A robot's gripper is closed by a screw. The part on that screw must travel along it without turning and work one finger through a link on each side.

- Screw: steel, M12 × 1.75, the datum axis.
- Links: 7 mm thick, with eyes 9 mm across bored 5.03 mm to run on steel pins, 5 mm across and 14 mm long with 0.5 mm chamfers. The pins lie 12.5 mm either side of the axis, square to it. From them the links, 9 mm wide throughout, run back along the screw and lean toward it by up to 1.4°, most at mid-travel.
- Guide: two flat palm legs, 15.2 mm apart, one at each end of the pins.
- Force: 2,500 N along the screw, half to each link. Torque: 2.7 N m.
- Travel: 6.2 mm, in a free length of 27 mm.
- Room across the links' side: 35 mm between the closed fingers.
- It slides under load at every grip, with grease only.
- Five a year.

It slides on steel under load, so I choose phosphor bronze. The block is 15 × 34 × 12 mm, milled all over. Its 15 mm width runs between the palm's legs with 0.1 mm each side, which stops it turning.

The thread uses the full 12 mm. Spread over 6.9 turns, 2,500 N is 11 to 12 MPa. With the travel, the nut needs 18.2 mm of the 27.

Each end is a fork with a 7.4 mm slot for the link, between cheeks of 3.8 mm. The pins are pressed into 4.98 mm holes in both cheeks, so they turn in the links and not here. Each pin is 14 mm long with 0.5 mm chamfers, and so bears on 2.8 mm of each cheek, at 1,250 / (2 × 2.8 × 5) = 45 MPa.

The slots stop 7.8 mm from the axis. That clears the link's eye by 0.2 mm and leaves 1.8 mm outside the thread. At mid-travel the link leans 1.4°, and where it leaves the slot only 0.06 mm is left. The floors are therefore measured from the pin holes, 4.7 mm from their centres, and may be milled up to 0.1 mm deeper, but no shallower. Toward the palm's legs 1.5 mm is left, the thinnest place in the part. The links bend the block across these two walls. Each half of the thread carries its load about 3.5 mm from the axis, so the stress is 1,250 × (12.5 − 3.5) / (2 × 1.5 × 12² / 6) = 156 MPa. Cast phosphor bronze yields at about 130 to 170 MPa, so the block must be cut from drawn bar with a proof stress of at least 250 MPa.

CAD program (FreeCAD, mm):

```python
"""Grip nut."""

import FreeCAD as App
import Part
from FreeCAD import Vector

PRESS = 0.02
LEAD_SCREW = dict(d=12)
GRIP_NUT = dict(wide=15, high=34, long=12, pins=12.5, floor=7.8)  # 12 MPa on its thread
LINK = dict(pin=5, slot=7.4)  # 36 MPa in its eyes

n = GRIP_NUT
nut = Part.makeBox(n["wide"], n["high"], n["long"], Vector(-n["wide"] / 2, -n["high"] / 2, -n["long"] / 2))

# a fork for each link
fork = Part.makeBox(LINK["slot"], n["high"], n["long"], Vector(-LINK["slot"] / 2, n["floor"], -n["long"] / 2))
nut = nut.cut([fork, fork.mirror(Vector(0, 0, 0), Vector(0, 1, 0))])

nut = nut.cut(Part.makeCylinder(LEAD_SCREW["d"] / 2, n["long"], Vector(0, 0, -n["long"] / 2)))

nut_pins = [
    Part.makeCylinder((LINK["pin"] - PRESS) / 2, n["wide"], Vector(-n["wide"] / 2, k * n["pins"], 0), Vector(1, 0, 0))
    for k in (1, -1)
]
nut = nut.cut(nut_pins)

result = nut.removeSplitter()
Part.show(result)
```
